- Carries the tool end of a robot arm on its last joint, which turns it with up to 36 N·m. The payload is 3 kg.
- Joint side (datum face, 0 mm): a pilot 31.97 mm across enters 3 mm. Eight M3 screws at radius 22 mm, first at 22.5°, come from the joint and reach 7 mm past the face, each pulling 2.5 kN. A 3 mm dowel sits at 0° on that radius.
- Tool side, at 11 mm: a flange with a spigot 61.97 mm across and 1.5 mm long, eight M3 screws at radius 34 mm (first at 22.5°) and a 3 mm dowel at 45° on that radius.
- A sealing ring, 74 mm in bore, is squeezed against the tool-side face.
- Inside: a circuit board 56 mm across on 3 mm spacers, with M2.5 screws at radius 24.5 mm and 45°. Wires pass through the middle.
- The joint is 78 mm across. A mark at 270° must meet the one on the joint's housing when the joint stands 90° from the middle of its travel.
- 1,000 a year.

The collar is a shallow cup turned from 6061-T6 bar, then drilled, tapped and anodised. It is 78 mm across, to run flush with the joint.

Its floor is 7 mm thick, so the joint's screws have thread over their whole reach. By friction they hold 8 × 2,500 × 0.15 × 0.022 = 66 N·m against 36. The 32 mm bore centres the joint's pilot and lets the wires through. The board's four threads go into the same floor.

A rim rises 4 mm above the floor. Its 62 mm bore centres the tool flange, and its 8 mm width takes the M3 threads, 7 mm deep and blind, with a flat face left outside them for the sealing ring.

Both dowel holes are blind and 5.5 mm deep. A round pit in the side, 1 mm deep, is the mark that meets the housing's.

The part in build123d (millimetres):

```python
"""Tool collar."""

import math
from build123d import *

PITCH = {2.5: 0.45, 3: 0.5, 4: 0.7, 5: 0.8, 6: 1}
LEAD_IN = 0.4
DOWEL_D = 3
DOWEL_DEPTH = 5.5
COLLAR_THREAD = 7
WALL = 3
NECK_STEP = 0.2
MARK_D, MARK_DEPTH, MARK_SETBACK = 2.5, 1, 2.5  # the mark's width, its depth and its height above the joint's face
CAP_HEIGHT = 4.5
CORNER_ANGLE = 45
FLANGE_RIM = 3
FLANGE_HUB = 5
SEAM_GROOVE_DEPTH = 0.4
SPLINE_REBATE = 1
SEAL_WIDTH = 4
SEAL_WEB = 1
CARRIER_FLANGE = 2.2
CARRIER_WALL = 1.5
CARRIER_NIP = 0.15
BALL_SHOULDER = 1.5
CARRIER_SCREW_OFFSET = 5
CARRIER_EDGE = 4
PLATE_WEB = 4.5
PLATE_EAR = 3
SHAFT_COLLAR = 2
BRAKE_LENGTH = 12
BOARD = 1.6
PILLAR_R = 28.5
RING = 1.5
RING_GAP = 1.4
OUTPUT_HUB = 3
MOTOR_HUB_SEAT = 5.5
GUIDE_WIDTH, GUIDE_SECTION, GUIDE_RELIEF = 4, 3, 0.3
SHAFT_TIP_STEP = 0.6
NUT = 5.5
NUT_LIP = 1
CAM_HUB = 1


class JointSize:
    """Sizes of the joint. The collar takes only its diameter, its pilot and its ring of screws."""

    def __init__(self, **sizes):
        self.__dict__.update(sizes)
        self.r = self.d / 2
        self.neck_r = self.r - NECK_STEP
        self.room_r = self.r - WALL
        self.rim_z = self.length - CAP_HEIGHT
        self.cross_top = FLANGE_RIM + self.cross_width
        self.gear_top = FLANGE_HUB + self.cup_length
        self.seal_z = self.gear_top + 1
        self.front_z = self.seal_z + SEAL_WIDTH + SEAL_WEB
        self.carrier_floor = self.seal_z + CARRIER_FLANGE + CARRIER_NIP
        self.carrier_pilot_d = self.ball_d + 2 * CARRIER_WALL
        self.carrier_screw_r = self.ball_d / 2 + CARRIER_SCREW_OFFSET
        self.carrier_d = 2 * (self.carrier_screw_r + CARRIER_EDGE)
        self.hub_top = self.front_z + self.ball_width + BALL_SHOULDER
        self.stack_z = self.front_z + self.ball_width + SHAFT_COLLAR
        self.groove_z = self.stack_z - self.end_turns - 1
        self.rear_z = self.stack_z + self.stack + 1
        self.plate_z = self.stack_z + self.stack + self.end_turns + 0.5
        self.brake_z = self.plate_z + PLATE_WEB
        self.sleeve_top = self.brake_z - PLATE_EAR
        self.brake_top = self.brake_z + BRAKE_LENGTH
        self.board_z = (self.brake_top if self.brake_d > 2 * PILLAR_R else self.sleeve_top) + self.pillar
        self.board_top = self.board_z + BOARD
        self.motor_ring_z = self.board_z - RING_GAP - RING
        self.output_hub_z = self.board_top + RING_GAP + RING
        self.cam_z = self.gear_top - self.spline_width - CAM_HUB
        self.nut_z = self.cam_z - NUT
        self.shaft_z = self.nut_z + NUT_LIP + LEAD_IN
        self.shaft_top = self.motor_ring_z - MOTOR_HUB_SEAT
        self.guide_z = self.motor_ring_z - GUIDE_RELIEF - GUIDE_WIDTH
        self.tube_top = self.output_hub_z + OUTPUT_HUB
        self.nose_d = self.shaft_d - 1
        self.tip_d = self.nose_d - 2 * SHAFT_TIP_STEP
        self.guide_d = self.tube_d + 2 * GUIDE_SECTION
        self.seam_groove_d = self.gear_d + 2 * SEAM_GROOVE_DEPTH
        self.spline_pilot_d = self.gear_d - 2 * SPLINE_REBATE
        self.o_ring_bore = self.race_d + 2
        self.tube_seat_d = self.tube_d - 1
        self.shaft_bore = self.tube_d + 1
        self.output_angle = 180 / self.output_screws


SMALL = JointSize(
    name="Small", d=78, length=101, neck_z=53, neck=49,
    neck_room_x=18, pilot_d=32, flange_d=52, output_r=22, output_screws=8, spigot=24, spigot_wall=8,
    gear_d=70, cross_bore=38, cross_width=15, race_d=53, gear_r=32, gear_angles=(22.5, 67.5), gear_screw=25, gear_screw_sink=20.5,
    cup_d=36, cup_length=23.5, spline_width=6, flex_bore=14, flex_r=10.5, flex_thread=3, flex_screws=10,  # size 14 gear
    stator_d=50, stator_bore=30, winding_d=46, stack=10, end_turns=4, rotor_bore=19,
    shaft_d=17, flats=15, ball_d=26, ball_ring_d=19.9, ball_width=5, ball_shoulder_d=23.5, seal_bore=20, seal_d=26,  # bearing 6803
    plate_screw_r=29, brake_d=44, brake_screw_r=19, pillar=22, tube_d=12, tube_bore=9,
    board="Wrist drive board", board_d=64, board_notch_at=32,
    sockets={"J1": ((23.3, -3), 270, 8), "J2": ((3, -23.3), 0, 8), "J3": ((-1.2, 22.3), 180, 6)})
COLLAR = 11
TOOL_SCREWS = 8
TOOL_SCREW_R = 34
COLLAR_FLOOR = 7
COLLAR_BORE = 62
TOOL_PILLAR_R = 24.5
BELOW = (Align.CENTER, Align.CENTER, Align.MAX)


def polar(r, angle, z=0):
    return (r * math.cos(math.radians(angle)), r * math.sin(math.radians(angle)), z)


def pattern(r, count, start=0, z=0):
    """Points evenly spaced on a bolt circle."""
    return [polar(r, start + 360 / count * k, z) for k in range(count)]


def radial(r, angle, z):
    """A place on a cylinder, looking outward."""
    return Location(Plane(polar(r, angle, z), x_dir=(0, 0, -1), z_dir=polar(1, angle)))


def underside(z=0):
    return Pos(0, 0, z) * Rot(180, 0, 0)


def broken(corners):
    """An outline's points; a corner with a third number is chamfered by that much."""
    points = []
    for k, (u, v, *chamfer_size) in enumerate(corners):
        if not chamfer_size:
            points.append((u, v))
            continue
        for other in (corners[k - 1], corners[(k + 1) % len(corners)]):
            share = chamfer_size[0] / math.dist((u, v), other[:2])
            points.append((u + (other[0] - u) * share, v + (other[1] - v) * share))
    return points


def half_section(corners):
    """The sketch of a turned shape, from (radius, z) corners."""
    with BuildSketch(Plane.XZ) as sketch:
        Polygon(*broken(corners), align=None)
    return sketch.sketch


def drill(d, depth):
    Cylinder(d / 2, depth, align=BELOW, mode=Mode.SUBTRACT)


def tap_drill_depth(thread, depth):
    return depth + 2 * PITCH[thread]


def tap(thread, depth):
    drill(thread, depth)
    drill(thread - PITCH[thread], tap_drill_depth(thread, depth))


def zero_marks(*places):
    with Locations(*places):
        Cylinder(MARK_D / 2, 2 * MARK_DEPTH, mode=Mode.SUBTRACT)


def output_holes(s, z=0):
    return pattern(s.output_r, s.output_screws, s.output_angle, z)


def corners(r, z=0):
    return pattern(r, 4, CORNER_ANGLE, z)


def turned(outline):
    outside, bore = outline
    return half_section(outside + bore[::-1])


def tool_screw_holes(z=0):
    return pattern(TOOL_SCREW_R, TOOL_SCREWS, 180 / TOOL_SCREWS, z)


def collar_outline():
    outside = [(SMALL.r, 0, LEAD_IN), (SMALL.r, COLLAR, LEAD_IN)]
    bore = [(SMALL.pilot_d / 2, 0, LEAD_IN), (SMALL.pilot_d / 2, COLLAR_FLOOR, LEAD_IN), (COLLAR_BORE / 2, COLLAR_FLOOR), (COLLAR_BORE / 2, COLLAR, LEAD_IN)]
    return outside, bore


COLLAR_MARK = radial(SMALL.r, 270, MARK_SETBACK)  # meets the housing's mark with the joint 90 degrees from the middle of its travel

with BuildPart() as part:
    revolve(turned(collar_outline()))
    zero_marks(COLLAR_MARK)
    with Locations(*output_holes(SMALL, COLLAR_FLOOR)):
        drill(3, COLLAR_FLOOR)
    with Locations(Pos(SMALL.output_r, 0) * underside()):
        drill(DOWEL_D, DOWEL_DEPTH)
    with Locations(*corners(TOOL_PILLAR_R, COLLAR_FLOOR)):
        drill(2.5, COLLAR_FLOOR)
    with Locations(*tool_screw_holes(COLLAR)):
        tap(3, COLLAR_THREAD)
    with Locations(polar(TOOL_SCREW_R, CORNER_ANGLE, COLLAR)):
        drill(DOWEL_D, DOWEL_DEPTH)

result = part.part
```
